Design the rotating housing of a drone's direct-drive motor. It carries the magnets around a fixed stator and the propeller hub on top.

Heights are from the top face of the upper bearing, on the rotor axis:
- Magnet ring: 131 mm outside, from -24 to +6.
- Stator windings: 115 mm across, up to +9.
- Shaft: 17 mm, with a 24 mm head that rests on the bell at +17. The bell also stands on the bearing's inner ring.
- Bearing tower, fixed: 44 mm across, up to +3, with a 30 mm mouth over the bearing.
- Hub: seats at +17, held by four M5 screws at (±19, ±12).
- Pod deck at -39, with a splash lip 125.6 mm across rising to -32.
- Duty: 430 N lift, 25 N m, 2,400 rpm.
- It must draw cooling air through the stator while rain and spray stay out.
- 8,000 a year.

Cooling decides much of this shape. Twelve ribs under the roof act as a fan, and twelve slots just below the roof let the air out: 52 mm of width a quarter x 4.5 mm high, about 940 mm2 in all. The ribs are 3 mm deep, which leaves 1 mm over the windings.

Ribs, slots and bosses would be slow to mill, so at 8,000 a year the bell is an A380 die casting, with slides for the slots. Running true matters more than casting can give, so the magnet seat, shaft bore, bearing face, lower rim and top face are turned. As cast, the top face at +17 can be 0.2 mm or more out of flat over the bell's width, which would tilt the propeller and the shaft's head. So the casting has 0.5 mm more there, which is turned off square to the bore.

The magnets sit in a 131 mm bore against a shoulder, inside a wall just over 3 mm thick. The roof is 4 mm, thickened at the centre and at four bosses for the M5 threads. At 25 N m those screws share 1.1 kN around a 22.5 mm radius. The shaft is pressed in, and its head takes the lift. The skirt ends at -35, 3 mm below the top of the splash lip, so little water gets in from below.

The part in FreeCAD (millimetres):

```python
"""Motor bell. The top face of the upper bearing, the brief's zero, is at z = 75."""

import math
import FreeCAD as App
import Part
from FreeCAD import Vector

DRAFT = 1.5  # mouldings and die castings
POD_TOP = 36
BELL_D, BELL_BOTTOM, BELL_TOP, BELL_ROOF = 138, 40, 92, 4
SHAFT_D = 17
BEARING_W = 10
BEARING_GAP = 19
MAGNET_D = 131
MAGNET_Z = 51
MAGNET_H = 30
BELL_VENTS, BELL_VENT_Z, FAN_RIBS = [(-40, -26), (-12, 12), (26, 40)], (82.5, 87), 12  # slots under the roof, of each quarter
HUB_SCREWS = [(x, y) for x in (-19, 19) for y in (-12, 12)]  # M5, from the propeller hub


def tan(degrees):
    return math.tan(math.radians(degrees))


def polar(r, degrees):
    return r * math.cos(math.radians(degrees)), r * math.sin(math.radians(degrees))


def rect(x0, x1, y0, y1):
    return [(x0, y0), (x1, y0), (x1, y1), (x0, y1)]


def outline(points, z=0, r=0, inset=0):
    """A closed wire through points (x, y) or (x, y, radius), moved inward by inset, its corners rounded."""
    corners = [Vector(p[0], p[1], z) for p in points]
    hand = math.copysign(1, sum(a.cross(b).z for a, b in zip(corners, corners[1:] + corners[:1])))
    ends, arcs = [], []
    for k, point in enumerate(corners):
        come = (point - corners[k - 1]).normalize()
        go = (corners[(k + 1) % len(corners)] - point).normalize()
        turn = math.atan2(come.cross(go).z, come.dot(go))
        left = Vector(0, 0, 1).cross(come + go).normalize()
        corner = point + left * (hand * inset / math.cos(turn / 2))
        radius = points[k][2] if len(points[k]) > 2 else r
        if radius:
            radius = max(radius - inset * hand * math.copysign(1, turn), 0.5)
        reach = radius * abs(math.tan(turn / 2))
        start, end = corner - come * reach, corner + go * reach
        ends.append((start, end))
        crown = corner + left * math.copysign(radius / math.cos(turn / 2) - radius, turn)
        arcs.append([Part.Arc(start, crown, end).toShape()] if radius else [])
    edges = []
    for k in range(len(corners)):
        edges += arcs[k]
        edges.append(Part.LineSegment(ends[k][1], ends[(k + 1) % len(corners)][0]).toShape())
    return Part.Wire(edges)


def prism(points, z0, z1, r=0, draft=DRAFT):
    """The outline at z0, narrowing toward z1."""
    return Part.makeLoft([outline(points, z0, r), outline(points, z1, r, tan(draft) * abs(z1 - z0))], True, True)


def spun(profile):
    """A profile of (radius, z) or (radius, z, fillet) revolved about the z axis."""
    face = Part.Face(outline(profile))
    face.rotate(Vector(0, 0, 0), Vector(1, 0, 0), 90)
    return face.revolve(Vector(0, 0, 0), Vector(0, 0, 1), 360)


def boss(at, d, z0, z1, draft=DRAFT):
    """Diameter d at z0, narrowing toward z1."""
    height = abs(z1 - z0)
    return Part.makeCone(d / 2, d / 2 - tan(draft) * height, height, Vector(at[0], at[1], z0), Vector(0, 0, z1 - z0))


def rib(a, b, t, z0, z1, draft=0.8):
    """A rib from a to b, t thick at its root z0."""
    side = Vector(a[1] - b[1], b[0] - a[0], 0).normalize() * (t / 2)
    points = [(p[0] + side.x * s, p[1] + side.y * s) for p, s in ((a, -1), (b, -1), (b, 1), (a, 1))]
    return prism(points, z0, z1, draft=draft)


BEARING_Z = (POD_TOP, POD_TOP + BEARING_W + BEARING_GAP)
BEARING_TOP = BEARING_Z[1] + BEARING_W
BELL_BOSS_D, BELL_BOSS_Z, MAGNET_TOP, RIM_D, RIM_H = 26, 81, MAGNET_Z + MAGNET_H, BELL_D - 0.4, 5
BELL_BORE = SHAFT_D - 0.03  # pressed on the shaft


def bell_vents():
    """The slots of the quarter toward +x, each through the wall and its fillet."""
    vents = []
    for span in BELL_VENTS:
        x0 = math.sqrt(60.5 ** 2 - max(map(abs, span)) ** 2) if span[0] * span[1] > 0 else 59
        vent = prism(rect(*span, *BELL_VENT_Z), x0, BELL_D / 2 + 2, r=1.5, draft=-1)
        vents.append(vent.rotated(Vector(0, 0, 0), Vector(1, 1, 1), 120))  # x, y, z to y, z, x
    return vents


def bell_casting():
    roof = BELL_TOP - BELL_ROOF
    bell = spun([(MAGNET_D / 2 - 0.3, BELL_BOTTOM), (BELL_D / 2 + 0.3, BELL_BOTTOM), (BELL_D / 2 - 0.6, BELL_TOP + 0.5, 3), (SHAFT_D / 2 - 0.4, BELL_TOP + 0.5), (SHAFT_D / 2 - 0.8, BEARING_TOP - 0.5),
                 (10.8, BEARING_TOP - 0.5), (11, BELL_BOSS_Z - 2), (BELL_BOSS_D / 2, BELL_BOSS_Z), (BELL_BOSS_D / 2 + 0.3, roof, 1.5), (MAGNET_D / 2 - 2.4, roof, 1.5),
                 (MAGNET_D / 2 - 2.2, MAGNET_TOP - 0.5), (MAGNET_D / 2 - 1.1, MAGNET_TOP - 0.5)])
    bell = bell.fuse([boss(at, 11, roof + 1, BELL_BOSS_Z) for at in HUB_SCREWS]).removeSplitter()
    ribs = [rib(polar(12, a), polar(MAGNET_D / 2 - 1, a), 2.5, roof + 1, roof - 3, 2) for a in range(15, 360, 360 // FAN_RIBS)]  # they draw air up through the stator and throw it out of the slots
    bell = bell.fuse(ribs).removeSplitter()
    bell = bell.cut([vent.rotated(Vector(0, 0, 0), Vector(0, 0, 1), a) for a in range(0, 360, 90) for vent in bell_vents()])
    bell = bell.cut([boss(at, 3.9, BELL_TOP + 1, BELL_BOSS_Z - 1, 1) for at in HUB_SCREWS])
    return bell.removeSplitter()


bell = bell_casting()
bell = bell.cut(spun([(0, BELL_BOTTOM - 1), (MAGNET_D / 2 + 1.5, BELL_BOTTOM - 1), (MAGNET_D / 2, BELL_BOTTOM + 0.5), (MAGNET_D / 2, MAGNET_TOP), (MAGNET_D / 2 - 4, MAGNET_TOP),
                      (MAGNET_D / 2 - 4, BEARING_TOP), (BELL_BORE / 2, BEARING_TOP), (BELL_BORE / 2, BELL_TOP + 1), (0, BELL_TOP + 1)]))
bell = bell.cut(spun(rect(RIM_D / 2, BELL_D, BELL_BOTTOM - 1, BELL_BOTTOM + RIM_H)))  # the rim runs true
bell = bell.cut(Part.makeCylinder(BELL_D, 1, Vector(0, 0, BELL_TOP)))  # the seat of hub and shaft head, square to the bore
bell = bell.cut([Part.makeCylinder(5 / 2, BELL_TOP - BELL_BOSS_Z + 3, Vector(x, y, BELL_BOSS_Z - 2)) for x, y in HUB_SCREWS])

result = bell.removeSplitter()
Part.show(result)
```
